Dry housing for the motor and battery of a pool vacuum, used 3 m under water (30 kPa). Datum: motor axis, on the housing's inner floor.

- Motor: 35.8 × 50 mm, shaft down, 13 mm pilot. It stands on a 5 mm steel plate of radius 41 with a 17 mm hole, three screws on radius 33 and a bay for the battery, 43 mm wide, from y −18.4 to its edge. The plate lies on the floor and must pass 6 W to the water.
- Shaft seal: 10 × 4 mm, from z −3.4.
- Impeller below: radius 19, top at z −3.8, dished in the middle.
- Battery: 38 × 19.2 × 73 mm, centred at y −30.4.
- Lid: meets at z 61, with a 90 × 2 mm O-ring in a bore of radius 46.75; six screws on radius 53.5.
- Pump casing: radius 61, top at z 58; four through screws on radius 59.2. Its duct, open on top, runs to y 93 and needs a roof that rises to z 66.6.
- No plastic welding. 40,000 a year.

Nothing may pass the floor but the shaft. The capsule is one ABS moulding, and the plate's three screws go into blind bosses that end 2 mm short of the water.

- The wall is 2.6 mm. At 30 kPa the hoop stress is 0.03 × 44.3 / 2.6 = 0.5 MPa.
- The floor is only 2.3 mm thick, to pass heat. Over the plate's 4,100 mm² the step is 6 × 0.0023 / (0.18 × 0.0041) = 19 K. The steel backs it against pressure, except in the battery's bay. There the floor spans at most 23.3 mm to the wall; as a strip resting on both edges it sees 0.75 × 0.03 × 23.3² / 2.3² = 2.3 MPa, little for ABS.
- The seal's seat is 9.76 mm for a press fit. Above it the same neck centres the motor's pilot and the plate's hole.
- A spigot of radius 45.25 leaves 1.5 mm for the 2 mm O-ring, a 25 % squeeze. The mould parts below the flange, so no seam crosses it.
- The 3 mm flange closes the pump casing and runs on into a sloped roof over the duct.
- Ribs 30 mm high hold the battery away from the motor.

The model, in CadQuery:

```python
"""Capsule. The motor's axis is Z; the inner floor, z 0 in the brief, lies at z 119.5 here."""

import cadquery as cq
from math import cos, radians, sin, tan

WALL = 2.2
FINE_DRAFT = 0.6
BOSS_D, PILOT_D, CLEAR_D = 6.5, 2.2, 3.2  # for 2.9 tapping screws, ISO 7049
LEAD_IN = 0.4
NECK_R = 68
HEAD_Z, HEAD_FOOT_PLAN = 163, (37, 90.5, 96.5)
HEAD_TOP_Z, HEAD_TOP_PLAN = 205, (31.5, 90, 95.5)
GRILLE_HALF = 16.7
TIE_R, EAR_Z, JOINT_Z = 59.2, 177.5, 180.5  # radius of the four through screws; underside and top of the flange
CASING_R, DUCT_T, DUCT_SKEWS, DUCT_END_Y, VISOR_Y0, VISOR_Y1, VISOR_Z, VISOR_T = 61, 1.8, (-3, 20), 93, 52, 84, 186.1, 2
CAPSULE_R = 44.3
CAPSULE_WALL = 2.6
CAPSULE_FLOOR_T = 2.3
MOTOR_Z = 124.5
FLANGE_T = 3
SPIGOT_R, SPIGOT_H, CAPSULE_SCREW_R, CAPSULE_SCREWS = 45.25, 4.7, 53.5, 6
TOP_Z = 192
PLATE_T = 5
PLATE_HOLE_D = 17
PLATE_SCREW_R = 33
MOTOR_PILOT_D = 13
SEAL_D, SEAL_H, SEAL_Z = 10, 4, 116.1
CELL_PITCH = 18.8
PACK_R = 9.6
PACK_Y = -30.4
CRADLE_H = 30
PLATE_Z = MOTOR_Z - PLATE_T
CAPSULE_FLOOR_Z = PLATE_Z - CAPSULE_FLOOR_T
TIES = [(TIE_R * cos(radians(a)), TIE_R * sin(radians(a))) for a in range(45, 360, 90)]
CAPSULE_LUGS = [(CAPSULE_SCREW_R * cos(radians(a)), CAPSULE_SCREW_R * sin(radians(a))) for a in range(0, 360, 360 // CAPSULE_SCREWS)]
PLATE_SCREWS = [(PLATE_SCREW_R * cos(radians(a)), PLATE_SCREW_R * sin(radians(a))) for a in range(90, 360, 120)]


def slope(angle):
    return tan(radians(angle))


def post(d, root, tip):
    """A boss along Z, d across at its root and drafted toward its tip."""
    height = abs(tip - root)
    cone = cq.Solid.makeCone(d / 2, d / 2 - height * slope(FINE_DRAFT), height, cq.Vector(0, 0, root), cq.Vector(0, 0, tip - root))
    return cq.Workplane(obj=cone)


def rib(x0, x1, y0, y1, root, tip):
    """A rib along Z with these sizes at its root, drafted toward its tip."""
    inset = (tip - root) * slope(FINE_DRAFT)
    return (
        cq.Workplane("XY", origin=((x0 + x1) / 2, (y0 + y1) / 2, root))
        .rect(x1 - x0, y1 - y0)
        .workplane(offset=tip - root)
        .rect(x1 - x0 - 2 * inset, y1 - y0 - 2 * inset)
        .loft(ruled=True)
    )


def turned(*outline):
    """The solid that an outline of (r, z) sweeps about Z."""
    return cq.Workplane("XZ").polyline(outline).close().revolve(360, (0, 0, 0), (0, 1, 0))


def pilot(mouth, end):
    """The cored hole for a tapping screw, with a lead-in chamfer at its mouth."""
    r = PILOT_D / 2 + (mouth - end - LEAD_IN) * slope(FINE_DRAFT)
    return turned((0, mouth), (r + LEAD_IN, mouth), (r, mouth - LEAD_IN), (PILOT_D / 2, end), (0, end))


def across(outline, half):
    """An outline of (y, z), extruded to both sides of x = 0."""
    return cq.Workplane("YZ").polyline(outline).close().extrude(half, both=True)


def nose_wire(z, corner_x, corner_y, tip_y, inset=0):
    """The front of the head's plan; the nose is a flat arc."""
    x, y = corner_x - 0.95 * inset, corner_y - 0.7 * inset
    return (
        cq.Workplane("XY", origin=(0, 0, z))
        .moveTo(-NECK_R, 0)
        .lineTo(NECK_R, 0)
        .lineTo(x, y)
        .threePointArc((0, tip_y - inset), (-x, y))
        .close()
        .val()
    )


def head_prism(inset=0):
    wires = [nose_wire(HEAD_Z, *HEAD_FOOT_PLAN, inset), nose_wire(HEAD_TOP_Z, *HEAD_TOP_PLAN, inset)]
    return cq.Workplane(obj=cq.Solid.makeLoft(wires, True))


def duct(grow=0, y0=30):
    """The duct from the pump casing to its outlet, grown by so much to each side."""
    def edge(side, skew, y):
        return side * (GRILLE_HALF + grow / cos(radians(skew))) - (DUCT_END_Y - y) * slope(skew), y

    right, left = DUCT_SKEWS
    outline = [edge(1, right, y0), edge(1, right, 100), edge(-1, left, 100), edge(-1, left, y0)]
    return cq.Workplane("XY", origin=(0, 0, HEAD_Z + 1)).polyline(outline).close().extrude(TOP_Z - HEAD_Z - 1)


def under_visor():
    """All that lies under the duct's roof."""
    return across([(0, HEAD_Z), (0, EAR_Z), (VISOR_Y0, EAR_Z), (VISOR_Y1, VISOR_Z), (101, VISOR_Z), (101, HEAD_Z)], NECK_R)


inner, pilot_z, rim_r = CAPSULE_R - CAPSULE_WALL, SEAL_Z + SEAL_H, CAPSULE_R + (EAR_Z - CAPSULE_FLOOR_Z) * slope(FINE_DRAFT)
spigot_top, collar_r, collar_top = JOINT_Z + SPIGOT_H, PLATE_HOLE_D / 2 - 0.1, MOTOR_Z - 0.3

# the duct's roof: it keeps the pump's water in the duct
visor = (
    duct(DUCT_T + 0.1, y0=VISOR_Y0)
    .intersect(across([(0, EAR_Z), (0, JOINT_Z), (VISOR_Y0 + 2, JOINT_Z), (VISOR_Y1, VISOR_Z + VISOR_T), (101, VISOR_Z + VISOR_T), (101, EAR_Z)], NECK_R))
    .intersect(head_prism(WALL + 0.35))
)

# the flange closes the pump's casing
capsule = (
    cq.Workplane("XY", origin=(0, 0, EAR_Z))
    .circle(CASING_R)
    .extrude(FLANGE_T)
    .pushPoints(TIES)
    .circle(4)
    .extrude(FLANGE_T)
    .pushPoints(TIES)
    .circle(CLEAR_D / 2)
    .cutBlind(FLANGE_T)
)
capsule = capsule.union(visor).cut(duct(DUCT_T + 0.1, y0=VISOR_Y0).intersect(under_visor()))

# the cup, its spigot, the neck for the shaft seal and the collar that centres the motor
capsule = capsule.union(turned(
    (0, SEAL_Z - 1.6), (7.2, SEAL_Z - 1.6), (7.3, CAPSULE_FLOOR_Z), (CAPSULE_R - 1.5, CAPSULE_FLOOR_Z), (CAPSULE_R, CAPSULE_FLOOR_Z + 1.5),
    (rim_r, EAR_Z), (SPIGOT_R, JOINT_Z), (SPIGOT_R, spigot_top - 1), (SPIGOT_R - 0.5, spigot_top), (0, spigot_top),
))
capsule = capsule.cut(turned(
    (0, SEAL_Z), (SEAL_D / 2 - 0.12, SEAL_Z), (SEAL_D / 2 - 0.12, pilot_z - LEAD_IN), (SEAL_D / 2 + LEAD_IN, pilot_z),
    (MOTOR_PILOT_D / 2 + 0.05, pilot_z), (MOTOR_PILOT_D / 2 + 0.1, collar_top - LEAD_IN),
    (MOTOR_PILOT_D / 2 + 0.5, collar_top), (collar_r - LEAD_IN, collar_top), (collar_r - 0.05, collar_top - LEAD_IN),
    (collar_r, PLATE_Z), (inner, PLATE_Z), (inner + 0.7, spigot_top), (0, spigot_top),
))
capsule = capsule.cut(cq.Workplane("XY", origin=(0, 0, SEAL_Z - 2)).circle(5 / 2).extrude(2))

for x, y in PLATE_SCREWS:  # blind bosses: only the shaft passes through the floor
    capsule = capsule.union(post(BOSS_D, CAPSULE_FLOOR_Z + 0.5, PLATE_Z - 11).translate((x, y, 0)))
    capsule = capsule.cut(pilot(PLATE_Z, PLATE_Z - 9).translate((x, y, 0)))
for x, y in CAPSULE_LUGS:
    capsule = capsule.union(post(BOSS_D, EAR_Z + 0.5, EAR_Z - 6).translate((x, y, 0)))
    capsule = capsule.cut(pilot(JOINT_Z, EAR_Z - 4.5).translate((x, y, 0)))

# cradle of the battery pack; its front shields the pack from the motor
end, front = CELL_PITCH / 2 + PACK_R + 0.05, PACK_Y + PACK_R + 0.05
for side in (1, -1):
    capsule = capsule.union(rib(*sorted((side * end, side * (end + 1.9))), PACK_Y - 7.5, front + 1.9, PLATE_Z - 0.5, PLATE_Z + CRADLE_H))
capsule = capsule.union(rib(-end - 1, end + 1, front, front + 1.9, PLATE_Z - 0.5, PLATE_Z + CRADLE_H))

result = capsule
```
